Between a motor's power plug and its socket, this part keeps water jets from the live contacts, near 100 °C, and is replaced when the plug is. With the origin midway between the plug's two screws and y rearward, the socket has a recess 0.8 mm deep: an oblong 15.55 x 7.15 mm centred at y = 4.4, merged with a field 13.7 mm wide that reaches y = -6.55. The plug's flat underside closes it, and inside must stay free an oblong 13.25 x 4.85 mm round the phase contacts, a 5.2 mm hole at (2.8, -2.6) and a 4 mm screw head at (-2.8, -2.6); 20,000 are needed a year.

One closed band round all the contacts seals with a single line, where separate rings would crowd the holes. It follows the recess's outline with 0.15 mm to spare, so it drops in and locates itself.

The band is 1 mm wide and 1 mm thick. In a recess 0.8 mm deep it is squeezed by 20 %, and the plug comes down on the socket's hard face, which fixes that figure. Rubber needs somewhere to go: the inner side is open, so the band bulges inward, toward the contacts' field and not under the plug's rim.

Silicone keeps its spring beside a hot housing. A band this narrow would distort under a steel-rule cutter, so it is pressed in a mould.

CAD program (FreeCAD, mm):

```python
"""Plug gasket."""

import FreeCAD as App
import Part
from FreeCAD import Vector

LEAD = 0.5  # lead-in chamfers
GASKET_T = 1
PIN_PITCH = 4.2
PIN_ROW = 4.4
GUIDE_W = 3.7
GUIDE_PLAY = 0.15
WELL_W = GUIDE_W + GUIDE_PLAY


def pin_row(width):
    """An oblong round the three phase pins."""
    r = width / 2
    low, high = PIN_ROW - r, PIN_ROW + r
    row = Part.Wire([
        Part.LineSegment(Vector(-PIN_PITCH, low, 0), Vector(PIN_PITCH, low, 0)).toShape(),
        Part.Arc(
            Vector(PIN_PITCH, low, 0),
            Vector(PIN_PITCH + r, PIN_ROW, 0),
            Vector(PIN_PITCH, high, 0),
        ).toShape(),
        Part.LineSegment(Vector(PIN_PITCH, high, 0), Vector(-PIN_PITCH, high, 0)).toShape(),
        Part.Arc(
            Vector(-PIN_PITCH, high, 0),
            Vector(-PIN_PITCH - r, PIN_ROW, 0),
            Vector(-PIN_PITCH, low, 0),
        ).toShape(),
    ])
    return Part.Face(row).extrude(Vector(0, 0, GASKET_T))


def round_the_pins(row_w, front_w, front):
    """The phase pins' oblong, and before it the field of the earth pin and the socket's screw."""
    field = Part.makeBox(front_w, PIN_ROW + 1.5 - front, GASKET_T, Vector(-front_w / 2, front, 0))
    uprights = [e for e in field.Edges if e.BoundBox.ZLength > GASKET_T / 2]
    field = field.makeFillet(1.5, uprights)
    return pin_row(row_w).fuse(field).removeSplitter()


WELL_MOUTH = WELL_W + 2 * LEAD
FIELD_W = 11.4
FIELD_FRONT = -5.4
GASKET_BAND = 1


def plug_gasket_plan(wider):
    return round_the_pins(WELL_MOUTH + 2 * wider, FIELD_W + 2 * wider, FIELD_FRONT - wider)


gasket = plug_gasket_plan(GASKET_BAND).cut(plug_gasket_plan(0))

result = gasket.removeSplitter()
Part.show(result)
```
